Two of these tie the left and right sides of a small robot's frame together, so two are needed a year. Each passes through 25.5 mm square openings in two upright side rails, whose webs lie 204 to 207 mm either side of the centreline, and reaches out to the side panels at 265 mm. A 25 mm square post stands on it at each end, centred 252.5 mm out, and brings 135 N when the robot is lifted. A floor plate lies on top, held by 4.2 mm tapping screws at the centre and 165 mm either side. Plate, battery and electronics weigh 9 kg, shared by the two members, with jolts of 3 g.

One straight piece through both rails does two jobs: it ties them, and its ends carry the outer posts. I saw it 530 mm long from 25 × 2 mm square tube in 6063-T6, which fills the openings with half a millimetre to spare and welds well.

Half the floor's load at 3 g is 132 N. Taken at mid-span between the rails, that makes 132 × 408 / 4 = 13.5 N m, about 11 MPa at the middle screw hole. Lifting puts 135 N on a post 45.5 mm outside the rail, under 5 MPa. Both are low even for metal softened by welding.

The only machining is three 3.3 mm holes in the top wall, in which the tapping screws cut their own threads, so no nut has to be reached inside the tube.

CAD program (OpenSCAD, mm):

```openscad
// Cross member.

$fn = 96;

TUBE = 25;
TUBE_WALL = 2;
TUBE_CORNER = 1;
RIM_Y = 265;
PILOT = 3.3;
FLOOR_SCREW_Y = [-165, 0, 165];

CROSS_MEMBER = 2 * RIM_Y;
eps = 0.01;

module tube_section(size = TUBE, wall = TUBE_WALL) {
    difference() {
        offset(r = TUBE_CORNER)
            square(size - 2 * TUBE_CORNER, center = true);
        square(size - 2 * wall, center = true);
    }
}

module drilled_tube(length, holes, diameter, size = TUBE, wall = TUBE_WALL) {
    difference() {
        rotate([90, 0, 90])
            linear_extrude(height = length, center = true)
                tube_section(size, wall);
        for (along = holes)
            translate([along, 0, size / 2 - 2 * wall])
                cylinder(d = diameter, h = 2 * wall + eps);
    }
}

drilled_tube(CROSS_MEMBER, FLOOR_SCREW_Y, PILOT);
```
